The two flat legs of a caliper rock on this piece, which lies loose between them and is their only pivot.

1. Each leg is 2.0 mm thick, ground, with an open round seat of 4.0 mm diameter that wraps 122°. The seats face each other.
2. The legs are pressed together onto it with up to 90 N in use, and 350 N when the adjuster is forced. Each swings 30.4°.
3. It must keep both legs in one plane. A leg's tip, 100 mm from the pivot, may move no more than 0.5 mm sideways.
4. On the tip side of the seats the legs' inner edges stand 0.6 mm from the centre line. Behind the seats they slope away from it at 35°.
5. On both faces of the legs, spring ends come within 6 mm of the pivot centre.
6. It works in oil and fine chips. 6,000 are needed a year.

A waist carries the load and two flanges hold the legs level. The waist is 3.9 mm, 0.1 mm under the seats; the pressing force takes up that play. Averaged over the waist's diameter, the pressure is 350 / (3.9 × 2) = 45 MPa at most. With that play, though, a new seat touches only a strip about 0.8 mm wide, where the pressure peaks near 290 MPa. Even unhardened C45 yields in such a contact only above 500 MPa, so wear decides the material: C45, turned from bar, hardened, ground in the groove and blackened.

The groove's width matters most. At 2.02 mm it leaves 0.02 mm over a leg. The 7.8 mm flanges guide each leg over 6.9 mm, so a tip can move 0.02 × 100 / 6.9 = 0.3 mm to either side. The flanges also stay 2 mm clear of the spring ends. Each is 0.9 mm thick at the rim, with a dome 0.6 mm high on the outside. Both ends are alike, so the spool fits either way up.

The model, in OpenSCAD:

```openscad
// Fulcrum spool.

$fn = 96;

LEG_T = 2;
SEAT_D = 4;
FLANGE_D = 7.8;
FLANGE_T = 0.9;
DOME_H = 0.6;
// the spring takes up the play on the waist; the flanges line up the tips
WAIST_D = SEAT_D - 0.1;
WAIST_L = LEG_T + 0.02;

rim = WAIST_L / 2 + FLANGE_T;
top = rim + DOME_H;
dome_r = (pow(FLANGE_D / 2, 2) + pow(DOME_H, 2)) / (2 * DOME_H);
dome_angle = asin(FLANGE_D / 2 / dome_r);
dome_steps = 16;

// upper half of the profile, from the waist out to the rim and over the dome to the axis
upper = concat(
    [
        [WAIST_D / 2, WAIST_L / 2],
        [FLANGE_D / 2, WAIST_L / 2],
        [FLANGE_D / 2, rim]
    ],
    [
        for (i = [dome_steps - 1 : -1 : 0])
            let (a = dome_angle * i / dome_steps)
                [dome_r * sin(a), top - dome_r * (1 - cos(a))]
    ]
);
lower = [for (i = [len(upper) - 1 : -1 : 0]) [upper[i][0], -upper[i][1]]];

module spool() {
    rotate_extrude()
        polygon(concat(upper, lower));
}

spool();
```
